- Upper half of a telescopic conveyor leg. It carries its corner of the table and sets its height.
- Datum: the floor, and the leg's middle.
- Lower half: a folded steel channel anchored to the floor, 249 mm wide and 92 mm deep outside, up to 420 mm high. Its face has one upright slot, 13.5 mm wide, from 75 to 355 mm.
- Top: an 8 mm plate closes the leg at 612 mm and meets the table's frame.
- A 90 x 90 mm tie beam butts against the inside of the leg's face, top level with the leg. It carries air jacks.
- Load: 3 kN down.
- Adjustment: 50 mm up and 50 mm down from the middle setting, on uneven floors, with hand tools.
- 120 a year.

A channel that wraps the lower half guides it on three sides and leaves the back open for spanners. This one is 5 mm S235, laser-cut and folded: 260 mm wide outside, so the lower half has 0.5 mm of play each side, and 100 mm deep.

It runs from 142 to 612 mm. That overlaps the lower half by 278 mm, yet stays clear of the floor when the table is let down.

Height is held by friction. Two M12 bolts pass through 13.5 mm holes at 188 and 295 mm and through the slot behind. At 40 kN each and 0.15 friction they hold 12 kN, four times the load. That takes a hardened washer, 35 mm across and 5 mm thick, between each nut and the slot, and bolts 30 mm long. A bare nut, 18 mm across, would bear on at most 37 mm² beside the slot; at over 1000 MPa it would sink into the steel and lose its grip. Set 107 mm apart, they also stop the halves from rocking. The slot lets the table rise 53 mm, and sink about 100 before the lower half meets the tie beam.

CAD program (OpenSCAD, mm):

```openscad
// Leg.

$fn = 96;

CLEAR_12 = 13.5;  // clearance hole, ISO 273
BEND = 1.25;  // inside bend radius, in thicknesses
TABLE_Z = [620, 1000];
LEG_W = 260;
LEG_D = 100;
LEG_T = 5;
LEG_END = 142;
LEG_PLATE_T = 8;
LEG_BOLTS = [188, 295];
LEG_TOP = TABLE_Z[0] - LEG_PLATE_T;
eps = 0.01;


// A rectangle from y0 to y1, centred on x, with its two corners at y0 rounded.
module trough(width, y0, y1, r) {
    hull() {
        for (side = [-1, 1])
            translate([side * (width / 2 - r), y0 + r])
                circle(r);
        translate([-width / 2, y0 + r])
            square([width, y1 - y0 - r]);
    }
}


// The section of a sheet with two square bends, open towards +y.
module folded(t, width, depth) {
    difference() {
        trough(width, 0, depth, (BEND + 1) * t);
        trough(width - 2 * t, t, depth + eps, BEND * t);
    }
}


module leg_channel(z0, z1, width, depth) {
    translate([0, 0, z0])
        linear_extrude(z1 - z0)
            folded(LEG_T, width, depth);
}


module leg() {
    difference() {
        leg_channel(LEG_END, LEG_TOP, LEG_W, LEG_D);
        for (z = LEG_BOLTS)
            translate([0, -eps, z])
                rotate([-90, 0, 0])
                    cylinder(d = CLEAR_12, h = LEG_T + 2 * eps);
    }
}

leg();
```
